- Upper end of a driven film roller. It carries the roller in a bearing and takes the drive from a gear.
- Datum: the end face of the roller's tube, z up.
- Tube: aluminium, 60 mm outside, bored to 54 mm for 21 mm.
- Bearing 6202 (15 × 35 × 11) from z = 23 to 34, then a 3 mm spacer ring.
- Gear: bore 15 mm, from z = 37 to 57, with a keyway for a 5 × 5 × 16 key. A washer and an M6 screw from above clamp gear, spacer and bearing ring together, and the roller hangs from them.
- Torque: 36 Nm at the motor's peak.
- Dry, dusty air.
- Two per machine, 800 a year.

Everything here is round and on one axis, so it is turned from C45, which stands the key's pressure.

The plug is 54.1 mm across and 20 mm long, a 0.1 mm press fit in the tube. A 3 mm collar of 60 mm stops it on the tube's end. A 20 mm neck then leads to the shoulder at z = 23, against which the bearing's ring is clamped.

The 15 mm seat ends at z = 56.5, which is 0.5 mm below the gear's face, so the washer presses on the gear and not on the journal.

The milled keyway is 16 × 5 mm and 3 mm deep. At 36 Nm the key pushes with 4.8 kN on 3 × 11 mm, about 145 MPa. The M6 thread is 16 mm deep and runs behind the keyway, with 1.5 mm of steel between them. An M8 would leave only 0.5 mm.

The model, in build123d:

```python
"""Upper journal."""

from build123d import *

PLATE_T = 8
TOP_Z = 1470
TOP_TOP = TOP_Z + PLATE_T
ROLL_L = 500
ROLL_Z = 938
GEAR_Z = 1481
GEAR_W = 20
STRETCH_TUBE = 60
WEB_MARGIN = 6
STRETCH_Z, STRETCH_L = ROLL_Z - WEB_MARGIN, ROLL_L + 2 * WEB_MARGIN
JOURNAL_D, JOURNAL_DEEP = 54, 20  # the plug in each end of the tube
UPPER_JOURNAL = (TOP_TOP - 11 - STRETCH_Z - STRETCH_L, GEAR_Z + GEAR_W - 0.5 - STRETCH_Z - STRETCH_L)
KEY = (5, 16)
KEY_AT = GEAR_Z + GEAR_W / 2 - STRETCH_Z - STRETCH_L
COARSE = {3: 0.5, 4: 0.7, 5: 0.8, 6: 1, 8: 1.25, 10: 1.5, 12: 1.75}


def rounded(corners):
    """A face through corners (x, y) or (x, y, radius)."""
    with BuildSketch(mode=Mode.PRIVATE) as face:
        with BuildLine():
            Polyline([c[:2] for c in corners], close=True)
        make_face()
        for x, y, radius in (c for c in corners if len(c) > 2):
            fillet(face.vertices().sort_by_distance((x, y, 0))[0], radius)
    return face.sketch if face.face().normal_at().Z > 0 else rounded(corners[::-1])


def stepped(*steps, bore=0, edge=0.5):
    """Half the section of a turned piece. Each step is (diameter, from z, to z); its outer corners are chamfered."""
    line = []
    for k, (d, z0, z1) in enumerate(steps):
        below, above = (steps[j][0] if 0 <= j < len(steps) else 0 for j in (k - 1, k + 1))
        line += [(d / 2 - edge, z0), (d / 2, z0 + edge)] if d - below > 2 * edge + 1 else [(d / 2, z0)]
        line += [(d / 2, z1 - edge), (d / 2 - edge, z1)] if d - above > 2 * edge + 1 else [(d / 2, z1)]
    return rounded([(bore / 2, steps[0][1]), *line, (bore / 2, steps[-1][2])])


def tapped(d, depth):
    """Half the section of a blind tapped hole that goes down from z = 0, with the tap drill's run-on and point."""
    pitch = COARSE[d]
    core, floor = round(d - pitch, 1) / 2, depth + 3 * pitch
    return rounded([(0, 0), (d / 2, 0), (d / 2, -depth), (core, -depth), (core, -floor), (0, -floor - 0.6 * core)])


def journal(shoulder, length):
    """Half the section of a roller's end: a plug pressed into the tube below z = 0, a collar, a shoulder and the bearing's seat."""
    return stepped((JOURNAL_D + 0.1, -JOURNAL_DEEP, 0), (STRETCH_TUBE, 0, 3), (20, 3, shoulder), (15, shoulder, length))


with BuildPart() as end:
    with BuildSketch(Plane.XZ):
        add(journal(*UPPER_JOURNAL))
        with Locations((0, UPPER_JOURNAL[1])):
            add(tapped(6, 16), mode=Mode.SUBTRACT)
    revolve()
    with BuildSketch(Plane.YZ.offset(4.5)):  # keyway DIN 6885, 5 x 3
        with Locations((0, KEY_AT)):
            SlotOverall(KEY[1], KEY[0], rotation=90)
    extrude(amount=5, mode=Mode.SUBTRACT)

result = end.part
```
